- Eight extraction cartridges stand in a row on this part, each plugged into a nozzle that it holds. Solvent drips on it daily.
- Datum: top face, middle, cabinet's front plane.
- Nozzles: M8 x 1, screwed in from below, 35 apart at depth 78. From the nozzle's collar to its rim is 12.7 mm, and the rim comes flush with the top.
- It spans two side walls 306.7 apart. M4 screws come through them at depths 25 and 90, 6.35 below the top.
- A metal stiffening bar goes underneath, on M4 screws at ±87.5, depth 40.
- Room: depth 1.5 to 109.
- Load: a cartridge pressed in by hand, taken as 50 N in the middle.
- 150 a year, for rooms at 5 to 40 °C.

The nozzle's length sets the plate at 12.7 mm. At that thickness polypropylene takes the M8 x 1 threads directly, so the nozzles need no inserts or nuts. PP stands acids and most solvent drips. The plate is routed; the threads are cut in a jig.

It runs from depth 4 to 107 mm. Alone, it would sag 50 x 306.7³ / (48 x 1,300 x 17,600) = 1.3 mm under 50 N as a simple beam, and creep further, which is why it needs the bar.

The bar's two screws pass 6.5 mm holes with an 8.5 mm counterbore. These take headed steel sleeves, so the preload doesn't rest on plastic.

Each end has two M4 threads, 12 mm deep, in the middle of the thickness, with over 4 mm of plastic above and below. The front top edge, where hands reach in, is rounded to 3 mm. Six plain 5 mm holes complete the front row.

CAD program (OpenSCAD, mm):

```openscad
// Shelf.

$fn = 96;

FRAME_T = 1.52;
PANEL_T = 1.21;
LIMITER_D = 6.5;
LIMITER_HEAD_T = 1;
PITCH = 0.7;  // M4
WIDTH = 340;
POST = 12.7;
PANEL_X = WIDTH / 2 - FRAME_T;  // outer face of a side panel
POST_X = PANEL_X - PANEL_T - POST / 2;
CHEEK_X = POST_X - POST / 2 - PANEL_T;  // inner face of a cheek
CHANNELS = 8;
CHANNEL_PITCH = 35;
CHANNEL_XS = [for (k = [0 : CHANNELS - 1]) CHANNEL_PITCH * (k - (CHANNELS - 1) / 2)];
SHELF_T = 12.7;
SHELF_YS = [4, 107];
SHELF_EDGE_R = 3;
CARTRIDGE_Y = 78;
SPARE_Y = 40;
SPARE_D = 5;
BAR_SCREW_XS = [CHANNEL_XS[1], CHANNEL_XS[CHANNELS - 2]];
BAR_SCREW_SINK = 4.7;
SPARE_XS = [for (x = CHANNEL_XS) if (x != BAR_SCREW_XS[0] && x != BAR_SCREW_XS[1]) x];
SHELF_SCREW_YS = [25, 90];
SIDES = [-1, 1];
eps = 0.01;

// A hole down from z = 0; tip is the length of the drill's point.
module hole(d, depth, tip = 0) {
    rotate_extrude()
        polygon([[0, -depth - tip], [d / 2, -depth], [d / 2, eps], [0, eps]]);
}

// Blind threads, drilled two pitches deeper.
module tapped(d, depth) {
    drill = d - PITCH;
    hole(drill, depth + 2 * PITCH, tip = 0.3 * drill);
    hole(d, depth);
}

// Section across the shelf, with its upper front edge rounded.
module profile() {
    depth = SHELF_YS[1] - SHELF_YS[0];
    translate([SHELF_YS[0], -SHELF_T])
        hull() {
            square([depth, SHELF_T - SHELF_EDGE_R]);
            translate([SHELF_EDGE_R, 0])
                square([depth - SHELF_EDGE_R, SHELF_T]);
            translate([SHELF_EDGE_R, SHELF_T - SHELF_EDGE_R])
                circle(SHELF_EDGE_R);
        }
}

module shelf() {
    difference() {
        rotate([90, 0, 90])
            linear_extrude(2 * CHEEK_X, center = true)
                profile();

        for (x = CHANNEL_XS)
            translate([x, CARTRIDGE_Y, 0])
                hole(8, SHELF_T + eps);
        for (x = SPARE_XS)
            translate([x, SPARE_Y, 0])
                hole(SPARE_D, SHELF_T + eps);
        for (x = BAR_SCREW_XS)
            translate([x, SPARE_Y, 0]) {
                hole(LIMITER_D, SHELF_T + eps);
                hole(8.5, BAR_SCREW_SINK + LIMITER_HEAD_T);
            }
        for (side = SIDES, y = SHELF_SCREW_YS)
            translate([side * CHEEK_X, y, -SHELF_T / 2])
                rotate([0, side * 90, 0])
                    tapped(4, 12);
    }
}

shelf();
```
